A CEE 7/3 outlet earths its plug through two sprung side contacts, and this part provides both and joins them to a 4.8 x 0.8 push-on connection. Taking the underside of the socket's floor and the axis of its 2.2 mm centre screw as datum, the part is clamped against that face by a pad 10 mm across; slots of 6.6 x 3.8, centred 17.3 mm either side, lead up through the floor to 19.5 mm, and the plug's earth strips, 32 mm over, pass between them up to the rim at 20.5 mm. The connection leaves rearward through the housing, 12 mm along and 5.5 mm aside, and the housing's floor ends 3.4 mm behind the datum; it works indoors, and the outlets take 20,000 a year.

Making both contacts from one strip saves a joint in the earth path. I stamp it from 0.8 mm phosphor bronze, which springs and conducts, and nickel plate it.

The base is 32 x 5.4, with a 2.4 hole for the screw. Only its middle is clamped, so it bows with the arms and softens the spring.

The arms are 3 wide, to move freely in the 3.8 slots. They rise, lean inward to noses 29 apart, and flare out again at the tips so that a plug slides in. A plug 32 over its strips opens each arm by 1.5. I estimate 5.6 N a side, to be tested.

A 4.8 x 0.8 tab bends rearward from the base and ends 13 mm behind the datum, so 9.6 stands out of the housing. Its bend runs with the grain and has a 2.4 inside radius; the arms bend across it at 1.6.

The model, in OpenSCAD:

```openscad
// Earth clip. z = 0 is the rear face of its base, 0.8 behind the underside of the socket's floor; z points to the rim.
// The socket's levels and CLIP_TAB_END count from the outer face of the wall that holds the outlet, 13 in front of that underside.

$fn = 96;

SOCKET_RIM = 7.5;
SOCKET_DEPTH = 17.5;
SOCKET_FLOOR = SOCKET_RIM - SOCKET_DEPTH;
SOCKET_UNDERSIDE = SOCKET_FLOOR - 3;
CLIP_W = 3;
CLIP_T = 0.8;
CLIP_TIP_R = 1.2;
// in the spring-hard bronze: across the grain, along it
SPRING_BEND_R = 1.6;
TAB_BEND_R = 2.4;
CLIP_ARM = [[18.5, CLIP_T / 2], [18.5, 8], [14.5, 16.8], [17.4, 19.8]];  // heel, knee, nose, tip
CLIP_BASE = [32, 5.4];
SOCKET_SCREW_CLEAR = 2.4;
CLIP_TAB_X = 12;
CLIP_TAB_Y = CLIP_BASE.y / 2 + TAB_BEND_R + CLIP_T / 2;
// IEC 61210 tab 4.8 x 0.8
CLIP_TAB_W = 4.8;
CLIP_TAB_END = -26;
CLIP_TAB_CHAMFER = 0.7;
SOCKET_PLATE = SOCKET_UNDERSIDE - CLIP_T;
eps = 0.01;

function reversed(list) = [for (i = [len(list) - 1 : -1 : 0]) list[i]];
function unit(v) = v / norm(v);
function left(v) = [-v.y, v.x];

// A symmetric run of points, from its right half.
function both_halves(half) = concat([for (p = reversed(half)) [-p.x, p.y]], half);

// The arc round corner p, between the headings a and b, moved to the left by shift.
function bend(p, a, b, radius, shift) =
    let (
        turn = sign(cross(a, b)),
        angle = acos(a * b),
        centre = p + unit(b - a) * radius / cos(angle / 2),
        r = radius - turn * shift,
        start = atan2(a.y, a.x),
        steps = ceil($fn * angle / 360)
    )
    [for (i = [0 : steps])
        let (heading = start + turn * angle * i / steps)
        centre - turn * r * [-sin(heading), cos(heading)]];

// One side of a bent strip, at shift to the left of its middle.
function strip_side(points, radius, shift) =
    let (last = len(points) - 1)
    concat(
        [points[0] + shift * left(unit(points[1] - points[0]))],
        [for (i = [1 : last - 1])
            each bend(points[i], unit(points[i] - points[i - 1]),
                      unit(points[i + 1] - points[i]), radius, shift)],
        [points[last] + shift * left(unit(points[last] - points[last - 1]))]
    );

// The edge of a bent strip t thick, whose middle runs through the points.
module strip_section(points, t, radius) {
    polygon(concat(
        strip_side(points, radius + t / 2, t / 2),
        reversed(strip_side(points, radius + t / 2, -t / 2))
    ));
}

// What the rounding takes off the two corners of the right arm's tip.
module tip_corners() {
    tip = CLIP_ARM[3];
    run = tip - CLIP_ARM[2];
    translate([tip.x, 0, tip.y])
        rotate([0, atan2(run.x, run.y), 0])
            rotate([90, 0, 90])
                linear_extrude(CLIP_T + 2 * eps, center = true)
                    for (side = [0, 1])
                        mirror([side, 0])
                            translate([CLIP_W / 2 - CLIP_TIP_R, -CLIP_TIP_R])
                                difference() {
                                    square(CLIP_TIP_R + eps);
                                    circle(CLIP_TIP_R);
                                }
}

module spring() {
    difference() {
        rotate([90, 0, 0])
            linear_extrude(CLIP_W, center = true)
                strip_section(both_halves(CLIP_ARM), CLIP_T, SPRING_BEND_R);
        for (side = [0, 1])
            mirror([side, 0, 0])
                tip_corners();
    }
}

module tab() {
    end = CLIP_TAB_END - SOCKET_PLATE;
    difference() {
        translate([CLIP_TAB_X, 0, 0])
            rotate([90, 0, 90])
                linear_extrude(CLIP_TAB_W, center = true)
                    strip_section([[0, CLIP_T / 2], [CLIP_TAB_Y, CLIP_T / 2], [CLIP_TAB_Y, end]],
                                  CLIP_T, TAB_BEND_R);
        for (side = [-1, 1])
            translate([CLIP_TAB_X + side * CLIP_TAB_W / 2, CLIP_TAB_Y, end])
                rotate([0, 45, 0])
                    cube([CLIP_TAB_CHAMFER * sqrt(2), CLIP_T + 2 * eps, CLIP_TAB_CHAMFER * sqrt(2)],
                         center = true);
    }
}

module clip() {
    difference() {
        union() {
            spring();
            translate([-CLIP_BASE.x / 2, -CLIP_BASE.y / 2, 0])
                cube([CLIP_BASE.x, CLIP_BASE.y, CLIP_T]);
            tab();
        }
        translate([0, 0, -eps])
            cylinder(h = CLIP_T + 2 * eps, r = SOCKET_SCREW_CLEAR / 2);
    }
}

clip();
```
